- Lets a pilot's camera be tilted and clamped, one part on each side of it.
- It lies in a soft plate that fills a window, 11.6 × 13.4, in a metal cheek. At least 0.8 mm of soft material must stay all round. Behind this part the soft plate has a central opening, 6.8 × 8.4, for the screws.
- Two M2 screws with 3.6 heads pass into the camera. Seen from the window's centre, the pivot screw is 1.4 aft and 2.3 up.
- The other screw is 5 mm from the pivot, straight below it when the camera is level. It swings forward as the camera looks up.
- Travel must end at 0° and 40°.
- Thickness up to 2 mm keeps the heads inside the cheek.
- The heads must not sink into the soft material. Settings change by hand tool, outdoors.
- 4,000 a year.

Without this part the pivot screw's head would drop through the soft plate's opening, and the other would do so too between about 20° and 37° of tilt, and elsewhere dig into its edge. This part bridges the opening and spreads their clamp over the rim round it, at least 1.4 wide and about 52 mm² in all. Its outline, 9.6 × 11.4, leaves 1 mm of soft material all round.

Carbon-epoxy sheet, listed as phenolic laminate and 1.5 thick, is stiff enough at this size and is routed without a special tool. The heads stay 0.5 inside the cheek's face.

The pivot gets a 2.2 hole. The second screw runs in a slot of the same width, curved at radius 5 about the pivot. The slot's end centres are at 1° and 39°. With 0.1 play beside the 2 mm screw, the ends stop the camera at about 0° and 40°, so no separate stop is needed.

Between hole and slot 2.8 mm of laminate remains. Each head overlaps the slot's edges by 0.7.

The model, in FreeCAD:

```python
"""Camera side plate. x points aft and y up, from the centre of the cheek's window. The slot's ends are the tilt's stops."""

import math
import FreeCAD as App
import Part
from FreeCAD import Vector

M2_CLEAR = 2.2
PIVOT_Y = -87.3  # in the aircraft's own axes, where y points aft and z up
PIVOT_Z = 26.1
TILT_MAX = 40
CAMERA_PITCH = 5
SEAT_Y = PIVOT_Y - 1.4
SEAT_MID = PIVOT_Z - 2.3
SIDE_PLATE = (9.6, 11.4, 1.6)
SIDE_PLATE_T = 1.5


def polar(radius, angle):
    return Vector(radius * math.cos(math.radians(angle)), radius * math.sin(math.radians(angle)), 0)


px, py = PIVOT_Y - SEAT_Y, PIVOT_Z - SEAT_MID
pivot = Vector(px, py, 0)

width, height, corner = SIDE_PLATE
plate = Part.makeBox(width, height, SIDE_PLATE_T, Vector(-width / 2, -height / 2, 0))
uprights = [e for e in plate.Edges if e.BoundBox.ZLength > SIDE_PLATE_T / 2]
plate = plate.makeFillet(corner, uprights)

hole = Part.makeCylinder(M2_CLEAR / 2, SIDE_PLATE_T, pivot)

first, middle, last = [-90 - a for a in (1, TILT_MAX / 2, TILT_MAX - 1)]
inner = CAMERA_PITCH - M2_CLEAR / 2
outer = CAMERA_PITCH + M2_CLEAR / 2
first_tip = polar(CAMERA_PITCH, first) + polar(M2_CLEAR / 2, first + 90)
last_tip = polar(CAMERA_PITCH, last) + polar(M2_CLEAR / 2, last - 90)
outline = Part.Wire([
    Part.Arc(polar(outer, first), polar(outer, middle), polar(outer, last)).toShape(),
    Part.Arc(polar(outer, last), last_tip, polar(inner, last)).toShape(),
    Part.Arc(polar(inner, last), polar(inner, middle), polar(inner, first)).toShape(),
    Part.Arc(polar(inner, first), first_tip, polar(outer, first)).toShape(),
])
slot = Part.Face(outline).extrude(Vector(0, 0, SIDE_PLATE_T)).translated(pivot)

result = plate.cut(hole).cut(slot)
Part.show(result)
```
